In the smallest joint drives of a humanoid robot, this part joins the motor's magnet ring to the gear's input shaft. Distances count forward from the shaft's rear end.

- Shaft: 7.97 mm across. A key 2 wide stands 0.8 proud of it, from 0.5 to 6.5.
- Magnet ring: bore 26, outside 33.8, from 0 to 18.
- Encoder ring: bore 18, outside 24, 2 thick; its front face lies at 1.
- A fixed bearing boss, 19.5 across, comes from the front and ends at 7.5. The gear case in front of it, 46 across, ends at 20.8.
- The stator's bore is 35.
- Torque 0.42 N·m rated and 1.17 peak, at up to 3,800 rpm, both ways and without backlash.
- 270 a year.

Shaft and magnets overlap the bearing boss, so the hub is a cup that reaches over it. The cup is 22 mm inside, which leaves 1.25 round the boss, and its floor stays 0.5 clear of the boss's end. The wall is 2 mm.

It is turned from 7075 bar. The magnet ring slides on from behind against a 29 mm collar and is bonded in a 0.05 mm gap. A 17.95 mm spigot, 1 high, centres the encoder ring.

The shaft's bore is 7 mm long. Bonding takes out the backlash, and the key takes the torque if the bond lets go: 1.17 N·m at radius 4 is 290 N, about 60 MPa on the key's side. The keyway runs right through, so it can be broached.

The model, in CadQuery:

```python
"""Small rotor hub.

z points forward. Depths count from the drive's output face, on z = 0; the shaft's rear end, the brief's datum, lies at z = -48.
"""

import cadquery as cq

LEAD = 0.5  # lead-in chamfer
BOND = 0.05  # gap for retaining compound
SHAFT = 8
KEY = (2, 1.1)  # DIN 6885: width, depth in the hub
LENGTH = 60
MOTOR = (50, 14, 22, 35, 26, 1.6)
BOARD_ROOM = 9
HUB_FLOOR = 7
ROTOR_MAGNET = (18, 24, 2)

# Depths of the stator stack and the driver board
stack = LENGTH - BOARD_ROOM - 1 - (MOTOR[2] + MOTOR[1]) / 2
board = LENGTH - BOARD_ROOM
rear, collar = board - 3, stack - 2


def hub_profile():
    """Corners (diameter, z)."""
    seat_d, shaft, cup, spigot = MOTOR[4] - BOND, SHAFT + BOND, MOTOR[4] - 4, ROTOR_MAGNET[0] - BOND
    return [
        (cup, 1.5 - collar),
        (MOTOR[4] + 3, 1.5 - collar),
        (MOTOR[4] + 3, -collar),
        (seat_d, -collar),
        (seat_d, 1 + LEAD - rear),
        (seat_d - 2 * LEAD, 1 - rear),
        (spigot, 1 - rear),
        (spigot, 0.3 - rear),
        (spigot - 0.6, -rear),
        (shaft, -rear),
        (shaft, HUB_FLOOR - LEAD - rear),
        (shaft + 2 * LEAD, HUB_FLOOR - rear),
        (cup, HUB_FLOOR - rear),
    ]


def hub():
    """Keyed to the sun shaft, and bonded so that it has no backlash."""
    width, above = KEY
    roof = SHAFT / 2 + above
    keyway = cq.Workplane("XY", origin=(0, 0, -LENGTH)).box(roof, width, LENGTH, centered=(False, True, False))
    return (
        cq.Workplane("XZ")
        .polyline([(d / 2, z) for d, z in hub_profile()])
        .close()
        .revolve(360, (0, 0), (0, 1))
        .cut(keyway)
    )


result = hub()
```
